A toy robot's forearm closes like a clamshell round its elbow and wrist, and this is the half on the +x side, used unchanged on both arms; the datum is the elbow axis, along x, with z up and x 0 midway between the halves. The upper arm brings a flat ABS eye, 5.6 mm across, 3.2 mm thick and bored 3.5 mm, on a tongue 4.4 mm wide that swings at least 40° either way, with its shoulder pad starting 4.8 mm above the axis, while the PVC hand brings a 5.6 mm ball at z -5.7 on a 3.2 mm stem. The opposite half has a 1.9 mm screw hole on the axis with its head seat at x -2.8, and 1.4 mm sockets at y ±3.1, z -3; both joints must hold by friction, the hand must resist a 90 N pull, and the yearly need is 400,000.

Both joints rub on other plastics for years, and a pull on the hand wedges the halves apart. Acetal slides well on ABS and PVC and is tough, so the half is injection moulded in it.

A 3.3 mm pivot stands on the elbow axis, bored for a 1.7 mm thread-forming screw. The halves stop 0.25 mm short of each other, so the screw squeezes the joints before the halves can touch. The cheek bears on the eye only above z 0.6; below that it is relieved by 0.2 mm, and the squeeze reaches the wrist too.

The wrist socket narrows to a 4.4 mm mouth under the 5.6 mm ball. The top is rounded at 4.7 mm radius, just under the shoulder pad. The slot's flanks stop the tongue at 50°. Two 1.2 mm dowels keep the halves in line. Front and back are alike, which lets one mould serve both arms.

CAD program (CadQuery, mm):

```python
"""Outer forearm."""

import math
import cadquery as cq

WRIST_DROP = 5.7
ELBOW_SWING = 50
DRAFT, PIN_DRAFT, LEAD_IN = 1.0, 0.6, 0.3
CLAMP_GAP = 0.25  # between halves that screws draw onto a joint: more than their sizes stray
FIT = 0.2  # play across a pivot, dowel or seat
ELBOW_SCREW_D = 1.7
TONGUE_T, TONGUE_W, EYE_D, ELBOW_PIN_D = 3.2, 4.4, 5.6, 3.3
FOREARM = [(-7.7, 3.4, -3.6, 3.6, 2.5), (-7.2, 3.7, -4.0, 4.0, 2.6), (-4.5, 4.1, -4.4, 4.4, 2.7), (-1, 4.25, -4.6, 4.6, 2.7), (2, 4.1, -4.4, 4.4, 2.7), (5, 3.7, -3.9, 3.9, 2.7)]
FOREARM_TOP_R, OVAL_Z, OVAL_SIZE = 4.7, -3, (3.4, 4.4)
ELBOW_SCREW_L = 5
ELBOW_SEAT_X = -2.8
ELBOW_LAND_Z = 0.6  # the cheeks bear only above this, so that the screw squeezes the wrist too
ARM_DOWELS, ARM_DOWEL_D = [(3.1, -3.0), (-3.1, -3.0)], 1.2
WRIST_BALL_D, WRIST_STEM_D, WRIST_MOUTH = 5.6, 3.2, 52  # mouth: half angle of the socket's opening
FAR = 60  # beyond any piece


def tan(degrees):
    return math.tan(math.radians(degrees))


def way(degrees):
    return math.cos(math.radians(degrees)), math.sin(math.radians(degrees))


def steps(first, last, count):
    return [first + (last - first) * k / (count - 1) for k in range(count)]


def eased(rows, at):
    """The row at this value of the first column, on curves that pass through the rows without overshoot."""
    rates = [[(v - u) / (b[0] - a[0]) for u, v in zip(a, b)] for a, b in zip(rows, rows[1:])]
    slopes = [rates[0], *([2 * p * q / (p + q) if p * q > 0 else 0 for p, q in zip(a, b)] for a, b in zip(rates, rates[1:])), rates[-1]]
    k = min(max(sum(r[0] <= at for r in rows) - 1, 0), len(rows) - 2)
    h = rows[k + 1][0] - rows[k][0]
    t = (at - rows[k][0]) / h
    return [(1 + 2 * t) * (1 - t) ** 2 * a + t * (1 - t) ** 2 * h * p + t * t * (3 - 2 * t) * b + t * t * (t - 1) * h * q for a, b, p, q in zip(rows[k], rows[k + 1], slopes[k], slopes[k + 1])]


def evenly(rows, count, columns=None):
    """So many rows at even steps along the outline: a loft through uneven sections bulges."""
    run = [0]
    for a, b in zip(rows, rows[1:]):
        run.append(run[-1] + math.dist(a[:columns], b[:columns]))
    return [eased([(s, *row) for s, row in zip(run, rows)], s)[1:] for s in steps(0, run[-1], count)]


def full(degrees, fullness):
    """A point of the unit oval: fullness 2 is a circle, 4 nearly a square."""
    c, s = way(degrees)
    r = (abs(c) ** fullness + abs(s) ** fullness) ** (-1 / fullness)
    return r * c, r * s


def hoop(points):
    edge = cq.Edge.makeSpline([cq.Vector(*p) for p in points], periodic=True, parameters=[float(k) for k in range(len(points) + 1)])
    return cq.Wire.assembleEdges([edge])


def pin_x(x0, x1, d, draft):
    """A round pin along x, d across at its start and widening by its draft."""
    return cq.Workplane(obj=cq.Solid.makeCone(d / 2, d / 2 + (x1 - x0) * tan(draft), x1 - x0, cq.Vector(x0, 0, 0), cq.Vector(1, 0, 0)))


def spigot(at, x0, x1, d, draft=DRAFT):
    """A locating pin toward -x, d across at its root, with a lead-in at its tip."""
    tip = d / 2 - (x0 - x1) * tan(draft)
    return (
        cq.Workplane("XY", origin=(0, *at))
        .polyline([(x0, 0), (x0, d / 2), (x1 + LEAD_IN, tip), (x1, tip - LEAD_IN), (x1, 0)])
        .close()
        .revolve(360, (0, 0, 0), (1, 0, 0))
    )


def stack(rows, count=24):
    """A smooth body along z through rows of (z, half width, front y, back y, fullness)."""
    return cq.Workplane(obj=cq.Solid.makeLoft([
        hoop([(a * c, abs(s) * (back if s > 0 else front), z) for c, s in (full(t, n) for t in range(30, 390, 15))])
        for z, a, front, back, n in evenly(rows, count, 3)
    ]))


def forearm_rooms():
    """The elbow's slot, the wrist's socket and its mouth, and a window where the two rooms would leave only a film."""
    wrist, r, eye = (0, 0, -WRIST_DROP), WRIST_STEM_D, EYE_D / 2 + CLAMP_GAP

    # the room of the elbow's eye and of its stem, whose flanks are the stops
    c, s = way(ELBOW_SWING)
    w = TONGUE_W / 2
    flank = [(w * c, -w * s), (w * c + 12 * s, 12 * c - w * s), (8, 14)]
    eye_room = pin_x(0, TONGUE_T / 2, 2 * eye, -PIN_DRAFT)
    stem_room = cq.Workplane("YZ").polyline(flank + [(-y, z) for y, z in flank[::-1]]).close().extrude(TONGUE_T / 2)
    relief = pin_x(0, TONGUE_T / 2 + FIT, 2 * eye - 0.2, -PIN_DRAFT).intersect(
        cq.Workplane(origin=(0, 0, ELBOW_LAND_Z - FAR)).box(2 * FAR, 2 * FAR, FAR, centered=(True, True, False))
    )

    socket = cq.Workplane("YZ", origin=wrist).sphere(WRIST_BALL_D / 2)
    window = cq.Workplane("XY", origin=wrist).circle((WRIST_STEM_D - 0.2) / 2).extrude(WRIST_DROP - 2)
    mouth = (
        cq.Workplane("XZ", origin=wrist)
        .polyline([(0, 0), (r - 0.4, -(r - 0.4) / tan(WRIST_MOUTH)), (r - 0.2, -3), (0, -3)])
        .close()
        .revolve(360, (0, 0, 0), (0, 1, 0))
    )
    return [eye_room, stem_room, relief, socket, window, mouth]


def forearm_half():
    """Half of a forearm, the same front and back, so that it serves both arms."""
    rise = eased(FOREARM, OVAL_Z)[3]
    outline = (
        cq.Workplane("YZ")
        .circle(FOREARM_TOP_R)
        .extrude(6, both=True)
        .union(cq.Workplane(origin=(0, 0, -12)).box(12, 12, 12.5, centered=(True, True, False)))
    )
    oval = (
        cq.Workplane(cq.Plane((0, rise - 0.9, OVAL_Z), (0, 0, 1), (0, 1, 0)))
        .ellipse(OVAL_SIZE[1] / 2 + 0.5, OVAL_SIZE[0] / 2 + 0.5)
        .workplane(offset=1.1)
        .ellipse(OVAL_SIZE[1] / 2 - 0.25, OVAL_SIZE[0] / 2 - 0.25)
        .loft()
    )
    half = (
        stack(FOREARM, count=14)
        .intersect(outline)
        .union(oval)
        .union(oval.mirror("XZ"))
        .intersect(cq.Workplane(origin=(CLAMP_GAP / 2, 0, 0)).box(FAR, 2 * FAR, 2 * FAR, centered=(False, True, True)))
    )
    for room in forearm_rooms():
        half = half.cut(room)
    return half


half = forearm_half()
half = half.union(spigot((0, 0), TONGUE_T / 2 + 2 * FIT, 0.3 - TONGUE_T / 2, ELBOW_PIN_D, PIN_DRAFT))  # the elbow's pivot
for at in ARM_DOWELS:
    half = half.union(spigot(at, 0.5, -1.2, ARM_DOWEL_D))
half = half.cut(pin_x(-TONGUE_T, ELBOW_SEAT_X + ELBOW_SCREW_L + 0.6, 0.8 * ELBOW_SCREW_D + 0.06, -PIN_DRAFT))

result = half
```
